Two leaf springs, hooked together at their tips, push open the handles of a surgical cutter. Design the right-hand one; 3,000 a year.

Its datum is the screw centre on the handle's inner face. That face is hollow, with a 90 mm radius, about 12 mm wide here, and runs on some 29 mm behind the screw. The screw is M2.5 with a 4.4 mm head.

With the tool open, the leaves cross 56.4 mm ahead of the screw and 22.9 mm in from the handle. The partner leans 36° from the tool's centre line there. It is a 1 mm strip, 4.4 mm wide, with a closed slot 2 mm wide and 7.5 mm long at the crossing. The two must rock there without coming apart in use.

Closing moves the crossing 4 mm back toward the handle, and a full squeeze 1 mm more. The leaf must still press when open, and push with no more than 25 N across the tool when shut. It is washed and steamed at 134 °C after every operation.

A hook that cannot slip out of a closed slot needs a head wider than the slot. The tip stays 4.4 mm wide, and two notches behind it leave a tongue 1.4 mm wide and 6 mm long. Turned on edge, the 1 mm thick head passes the 2 mm slot; turned back, it is held. The shoulders behind the tongue rock on the partner.

The strip is 1 mm stainless 420, laser cut, formed, then hardened and tempered to 48 HRC. At this volume a stamping die would hardly pay. It is 6.5 mm wide at its 2.7 mm screw hole and tapers toward the tip. The pointed tail and the seat follow the handle's hollow, which keeps the leaf from turning on one screw.

About 50 mm is free to bend. The seated shape is drawn; forming it 3.5° further adds 2.6 mm of preload to the 4 mm stroke. With 1 mm more at a full squeeze, the stress is 1.5 × 200,000 × 7.6 / 50² = 910 MPa. I estimate the push when shut at 18 N, still to be tested.

CAD program (OpenSCAD, mm):

```openscad
// Tongued leaf.

$fn = 96;

SWING = 10.5;  // degrees from shut to open; the edges then stand 7.4 apart
FAR = 150;  // beyond every piece
ROOT_GAP = 0.25;
ROOT_Y = 13.9;
HANDLE_ANGLE = 14;
HANDLE_STRAIGHT = 66;
HANDLE_R = 90;
LEAF_T = 1;
LEAF_W = 6.5;
LEAF_TIP_W = 4.4;
LEAF_HOLE = 2.7;
TAIL_L = 17;
TAIL_R = 0.7;
LEAF_TRIM = 0.15;  // the outline ends so far inside the bent strip
SEAT_ANGLE = 7;  // the leaf lies on the handle so far ahead of its screw
SEAT_FLAT = 1.2;
LEAF_ANGLE = 31;
LEAF_R = 50;
TIP_RUN = 1;
TIP_ANGLE = 16;
TIP_R = 12;
TIP_L = 5.5;
EYE_R = 0.3;
TONGUE_W = 1.4;
TONGUE_L = 6;
ARC_STEPS = 24;  // facets of each drawn arc

// Unit vector that leans from +Y toward +X.
function heading(angle) = [sin(angle), cos(angle)];

function last(list) = list[len(list) - 1];

ROOT = [ROOT_GAP, ROOT_Y];
BOW_START = -ROOT - heading(HANDLE_ANGLE) * HANDLE_STRAIGHT;
BOW_CENTRE = BOW_START + heading(HANDLE_ANGLE + 90) * HANDLE_R;
SEAT = BOW_CENTRE - [HANDLE_R, 0];  // the screw sits at the deepest point of the bow

// Points of an arc after its start, each with its heading; a negative radius turns left.
function bend(start, angle, new_angle, radius) = [
    for (i = [1 : ARC_STEPS])
        let (a = angle + (new_angle - angle) * i / ARC_STEPS)
        [start + (heading(angle + 90) - heading(a + 90)) * radius, a]
];

// Points of an arc about a centre, both ends included.
function arc(centre, radius, from, to) = [
    for (i = [0 : ARC_STEPS])
        let (a = from + (to - from) * i / ARC_STEPS)
        centre + radius * [cos(a), sin(a)]
];

// The middle of the strip from tail to tip, about the screw's seat; and where the two leaves cross.
seat_r = HANDLE_R - LEAF_T / 2;
tail_angle = TAIL_L / seat_r * 180 / PI;
tail_start = [HANDLE_R, 0] - heading(90 - tail_angle) * seat_r;
seat_bend = bend(tail_start, -tail_angle, SEAT_ANGLE, seat_r);
rise_start = last(seat_bend)[0] + heading(SEAT_ANGLE) * SEAT_FLAT;
rise_bend = bend(rise_start, SEAT_ANGLE, LEAF_ANGLE, LEAF_R);

rise_end = last(rise_bend)[0];
across = heading(90 - SWING / 2);
run = ((-SEAT - rise_end) * across) / (heading(LEAF_ANGLE) * across);
CROSSING = rise_end + heading(LEAF_ANGLE) * run;

tip_start = CROSSING + heading(LEAF_ANGLE) * TIP_RUN;
tip_bend = bend(tip_start, LEAF_ANGLE, LEAF_ANGLE - TIP_ANGLE, -TIP_R);
tip_end = last(tip_bend)[0] + heading(LEAF_ANGLE - TIP_ANGLE) * TIP_L;

LEAF_LINE = concat(
    [[tail_start, -tail_angle]],
    seat_bend,
    [[rise_start, SEAT_ANGLE]],
    rise_bend,
    [[tip_start, LEAF_ANGLE]],
    tip_bend,
    [[tip_end, LEAF_ANGLE - TIP_ANGLE]]
);

NEST = LEAF_T / 2 / tan(LEAF_ANGLE + SWING / 2);  // the eye and the tongue begin so far before the crossing

// Points of the strip's face that lies so far to the right of its middle.
function strip_side(offset) = [
    for (p = LEAF_LINE) p[0] + heading(p[1] + 90) * offset
];

// The strip about its screw hole: pointed tail, taper and round tip.
module leaf_outline(tail, crossing, tip) {
    w = LEAF_W / 2;
    tip_r = LEAF_TIP_W / 2;
    x = tail + TAIL_R + TAIL_R * cos(106);
    y = TAIL_R * sin(106);
    // the side arc leaves the widest point parallel to the leaf
    half_chord = norm([x, w - y]) / 2;
    half_turn = atan2(w - y, -x);
    side_r = half_chord / sin(half_turn);
    tail_arc = arc([tail + TAIL_R, 0], TAIL_R, 180, 106);
    side_arc = arc([0, w - side_r], side_r, 90 + 2 * half_turn, 90);
    edge = concat(
        tail_arc,
        [for (i = [1 : ARC_STEPS]) side_arc[i]],
        [[crossing, tip_r]],
        arc([tip - tip_r, 0], tip_r, 90, 0)
    );

    rotate([90, 0, 90])
        linear_extrude(height = 2 * FAR, center = true)
            difference() {
                polygon(concat(
                    edge,
                    [for (i = [len(edge) - 2 : -1 : 1]) [edge[i][0], -edge[i][1]]]
                ));
                circle(d = LEAF_HOLE);
            }
}

// The two notches that leave the tongue and its head, about the crossing.
module notch_outline() {
    x = TONGUE_L / 2 - NEST;
    y = (TONGUE_W + LEAF_W) / 2;

    translate([CROSSING[0], CROSSING[1], 0])
        rotate([90, 0, 90 - LEAF_ANGLE])
            linear_extrude(height = 2 * LEAF_W, center = true)
                for (side = [-1, 1])
                    translate([x, side * y])
                        offset(r = EYE_R)
                            offset(delta = -EYE_R)
                                square([TONGUE_L, LEAF_W], center = true);
}

module spring() {
    right = strip_side(LEAF_T / 2);
    left = strip_side(-LEAF_T / 2);

    difference() {
        intersection() {
            linear_extrude(height = 2 * LEAF_W, center = true)
                polygon(concat(
                    right,
                    [for (i = [len(left) - 1 : -1 : 0]) left[i]]
                ));
            leaf_outline(
                LEAF_LINE[0][0][1] + LEAF_TRIM,
                CROSSING[1],
                last(LEAF_LINE)[0][1] - LEAF_TRIM
            );
        }
        notch_outline();
    }
}

spring();
```
